We need 80 a year of the upper half of a clamp that holds a drone's rotor arm. The arm is a carbon tube of 45 mm. The lower half reaches to 0.5 mm below the arm's axis; it is 84 mm across and 34 mm along the arm, and two M6 screws run down through it 35 mm each side of the axis. When one end of the arm pulls at full thrust and the other idles, the tube pushes up against this half with up to 3.9 kN. It shakes constantly and gets wet with spray.

The tube pushes up, so the cap works as a bridge between its two screws, each taking 1.95 kN. Treated as a straight beam, which overstates it, the crown sees about 46 N m. A wall 7 mm thick and 34 mm wide then reaches 165 MPa. In 7075-T6, with some 500 MPa yield, that leaves room for shaking and for the screws' preload.

The profile is constant along the arm, so it is milled lying on its side in one pass round; then the joint is faced and the 6.6 mm screw holes are drilled. Fillets of 6.5 mm ease the corners between ring and ears.

The joint face lies 0.5 mm above the axis. Together with the lower half this leaves a 1 mm gap, so the screws grip the tube before the halves meet. Anodising protects it from the spray.

CAD program (build123d, mm):

```python
"""Arm cap, lying on its side: z runs along the arm's axis, y points up."""

from build123d import *

CLEAR = {3: 3.4, 4: 4.5, 5: 5.5, 6: 6.6, 8: 8.5, 10: 10.5}
ARM_D = 45
ROOT_W = 34
ROOT_HALF = 42
ROOT_SCREW = 35
ROOT_EAR = 14
ROOT_WALL = 7
SPLIT = 1  # between the halves of a clamp

with BuildPart() as cap:
    with BuildSketch() as outline:
        Circle(ARM_D / 2 + ROOT_WALL)
        Rectangle(2 * ROOT_HALF, 2 * ROOT_EAR)
        fillet(outline.vertices().filter_by(lambda v: abs(v.Y - ROOT_EAR) < 0.01 and abs(v.X) < ROOT_SCREW), 6.5)
        Circle(ARM_D / 2, mode=Mode.SUBTRACT)
        split(bisect_by=Plane.ZX.offset(SPLIT / 2))
    extrude(amount=ROOT_W / 2, both=True)
    with Locations([Pos(s * ROOT_SCREW, 0, 0) * Rot(-90, 0, 0) for s in (-1, 1)]):
        Hole(CLEAR[6] / 2)

result = cap.part
```
